Two of these, one above and one below, hold the eight arms of a camera octocopter together. Measure from the hub's centre. The arms lie at 22.5° and every 45° after that, and their tubes end at radius 46. Each arm sits in two clamps, with M3 through bolts at radii 56 and 106, 14 mm either side of the arm's line. Three M3 posts join the plates at radius 117, at 45°, 135° and 270°.

Three 3 mm motor leads leave each tube's inner end. They turn back between the arms, must be held there, and rise to sockets at radius 100, spread over 16 mm. Other leads go down through the middle.

At full thrust an arm pushes up with 151 N at its outer clamp and pulls down with 134 N at its inner one. Dry outdoor use. We can't work carbon composite. We need 120 a year.

The plate is flat and all its interfaces are holes, so I rout it from 2 mm phenolic laminate. Upper and lower plates are the same piece.

The outline is an octagon, 230 across flats, with the flats across the arms. That leaves 9 mm from the outer bolts to the edge. The corners lie between the arms, where the three posts need the extra reach, and are rounded to 30 mm.

An 86 mm bore passes the central leads and stops 3 mm short of the tubes' ends. Between each pair of arms a window runs from radius 68 to 105 and widens from 12 to 34 mm, so the motor leads can rise to their sockets. Solid strips stay under the arms, where the clamps load the plate. Just inside each window are two 3.4 mm holes, 7 mm apart, for a cable tie that holds the leads at their turn. The bolt holes are 3.4 mm too.

CAD program (build123d, mm):

```python
"""Hub plate."""

import math
from build123d import *

PLATE = 2
M3_FREE = 3.4
ARMS = 8
ARM_STEP = 360 / ARMS
ARM_ANGLES = [ARM_STEP * (k + 0.5) for k in range(ARMS)]
CLAMP_STATIONS, CLAMP_BOLTS = (56, 106), 28
HUB_FLATS, HUB_CORNER, HUB_BORE = 230, 30, 86
HUB_WINDOW = [(68, -6), (105, -17), (105, 17), (68, 6)]
HUB_TIE_R, TIE_HOLES, TIE_POST_R, TIE_POST_ANGLES = 63, 7, 117, (270, 45, 135)
SIDES = (-1, 1)


def polar(r, angle):
    return r * math.cos(math.radians(angle)), r * math.sin(math.radians(angle))


TIE_POSTS = [polar(TIE_POST_R, a) for a in TIE_POST_ANGLES]


def outline(points, radius):
    """A polygon with rounded corners."""
    with BuildSketch() as shape:
        with BuildLine():
            Polyline(*points, close=True)
        make_face()
        fillet(shape.vertices(), radius)
    return shape.sketch


def pierce(points, d):
    """Round holes in the sketch being drawn."""
    with Locations(*points):
        Circle(d / 2, mode=Mode.SUBTRACT)


with BuildPart() as plate:
    with BuildSketch() as face:
        RegularPolygon(HUB_FLATS / 2, ARMS, major_radius=False)
        fillet(face.vertices(), HUB_CORNER)
        pierce([(0, 0)], HUB_BORE)
        pierce(TIE_POSTS, M3_FREE)
        with PolarLocations(0, ARMS, ARM_ANGLES[0]):
            pierce([(r, s * CLAMP_BOLTS / 2) for r in CLAMP_STATIONS for s in SIDES], M3_FREE)
        window = outline(HUB_WINDOW, 4)
        with PolarLocations(0, ARMS):
            add(window, mode=Mode.SUBTRACT)
            pierce([(HUB_TIE_R, s * TIE_HOLES / 2) for s in SIDES], M3_FREE)
    extrude(amount=PLATE)

result = plate.part
```
